We have to fill the room beside a cross tunnel in an undersea vehicle with something that floats. Each piece must lift at least 50 kg at 300 m, where the sea presses with 3.0 MPa. Two pieces lie in a row along the hull, in 300 mm, on each side of the tunnel. That makes 12 a year.

Look along the hull, with its axis as datum and the tunnel along x.
- Tunnel tube: 241.3 diameter. Its motor is 346 across and reaches x = ±72.
- Tunnel feet: from x = ±560 outward, up to y = 157.5.
- Skin: inside radius 690.
- At 45° clockwise from y: a brace up to 350 wide, inner face 623.6 from the axis.
- At 45° anticlockwise: a rail 101.6 wide, inner face at 649.
- Cable lanes 76 wide, beyond radius 640, at 20 and 70° clockwise and 26.5 and 63.5° anticlockwise.
- M12 tie rods run along the hull at x = 0, y = 260 and 510.

The piece has to displace as much water as it can for its weight and not crush at 3.0 MPa. Rigid closed-cell foam of 250 g/L, which crushes at about twice that, does both. I split the 300 mm into two equal slabs of 150 mm, which a router cuts half way from each side.

The outline is a round segment of radius 684, 6 mm inside the skin. Its flat edge lies at y = 124, about 3 mm off the tunnel. A notch 170 mm wide and up to y = 178 clears the motor, and the outer corners are cut back for the feet. The brace gets a flat 370 mm wide at radius 620. The rail and the four cable lanes get notches down to radius 640.

What is left is about 0.51 m² of face, or 76 L. It lifts 76 × (1.025 − 0.25) = 59 kg. Two 16 mm holes let it slide over the tie rods with play. Inside corners have a 9 mm radius or more, for the cutter.

The part in CadQuery (millimetres):

```python
"""Solid foam."""

import math
import cadquery as cq

RAIL_W = 101.6
CABLE_NOTCHES = (18.5, -18.5, 115, -115)
CORNER = 9  # inside corners of routed plates
INLET_D = 315
TUNNEL_T, TUNNEL_END = 19.05, 579  # flange plates, and the face that the inlet ring stands on
RIM_D = 340
RIM_L = 90
SLAB_T = 150
NOTCH_R = 640
WIDE_SLAB_R = 684
SLAB_CHORD = 124
SLAB_BOLT_R = (260, 510)
BRACE_FLAT, BRACE_WAYS = 620, (250, 370)  # notches for the narrow and the wide end of a brace

FOOT_R = TUNNEL_END - TUNNEL_T / 2


def cutout(width, height, corner):
    return cq.Workplane("XY").box(width, height, SLAB_T, centered=(True, True, False)).edges("|Z").fillet(corner)


def spoke(tool, angle, r):
    """A place on a frame's face, at an angle from its top."""
    return tool.translate((0, r, 0)).rotate((0, 0, 0), (0, 0, 1), -angle)


half_chord = math.sqrt(WIDE_SLAB_R**2 - SLAB_CHORD**2)

# Beside a tunnel that runs along x; it clears motor, feet, braces, rails and cables.
slab = (
    cq.Workplane("XY")
    .moveTo(half_chord, SLAB_CHORD)
    .threePointArc((0, WIDE_SLAB_R), (-half_chord, SLAB_CHORD))
    .close()
    .extrude(SLAB_T)
    .cut(cutout(RIM_L + 80, RIM_D + 16, 20))
)
for s in (-1, 1):
    slab = slab.cut(cutout(200, INLET_D + 16, CORNER).translate((s * (FOOT_R + 80), 0, 0)))

slab = slab.cut(spoke(cutout(BRACE_WAYS[1], 100, CORNER), 45, BRACE_FLAT + 50))
for width, angles in ((RAIL_W + 10, (0, 90)), (76, (*CABLE_NOTCHES[:3], 180 + CABLE_NOTCHES[3]))):
    for a in angles:
        slab = slab.cut(spoke(cutout(width, 100, CORNER), a - 45, NOTCH_R + 50))

bolts = cq.Workplane("XY").pushPoints([(0, r) for r in SLAB_BOLT_R]).circle(16 / 2).extrude(SLAB_T)

result = slab.cut(bolts)
```
